- Job: one face of the two upright cheeks that join a dragon's cardboard jaw to its hinge. Both cheeks take the same part.
- Datum: the hinge axis; x to the rear, z up, mm.
- The jaw's top is flat at z = -11.3, and the cheek stands on it.
- One cheek turns on a flat split pin, 3.6 x 0.8 mm in section. The other is driven by a motor, whose screw has a 3.8 mm head and must be reached along the axis.
- A 3.2 mm core behind the part takes the part's outline. The cheek's second face has a foot on the jaw.
- Load: 0.18 N m on the driven cheek if the jaw jams.
- Two a year, one for each cheek.

Each cheek is a small laminated board, and this is its plain face: 0.4 mm card, cut flat by laser.

One hole has to suit both cheeks. At 4.2 mm it passes the motor screw's 3.8 mm head. The split pin measures 3.7 mm across its corners, so it turns with 0.5 mm of play, which a jaw can stand.

The lower edge is 23 mm long, from x = -17 to 6. It reaches further forward, since the jaw lies that way. If the jaw jams, the torque arrives at this edge as a pair of forces of about 0.18 / 0.023 = 8 N. The foot on the other face takes most of that.

The top is at z = 9, which leaves 6.9 mm of card above the hole. Its corners are rounded to 8 mm, and the sides stand upright for the first 2 mm above the jaw.

CAD program (CadQuery, mm):

```python
"""Cheek liner, drawn lying flat about the hinge axis: y here is the brief's z, and z here is the card's thickness."""

import cadquery as cq

LINER = 0.4
LIP = -10.5
PIVOT_HOLE = 4.2
FOIL = 0.3
LIP_GAP = 0.5
JAW_TOP = LIP - LIP_GAP - FOIL
CHEEK = [(-17, JAW_TOP), (-17, JAW_TOP + 2), (-7, 9), (10, 9), (6, JAW_TOP + 2), (6, JAW_TOP)]
CHEEK_RADIUS = 8

result = (
    cq.Workplane("XY")
    .polyline(CHEEK)
    .close()
    .extrude(LINER)
    .edges("|Z")
    .edges(">Y")
    .fillet(CHEEK_RADIUS)
    .faces(">Z")
    .workplane(origin=(0, 0, 0))
    .hole(PIVOT_HOLE)
)
```
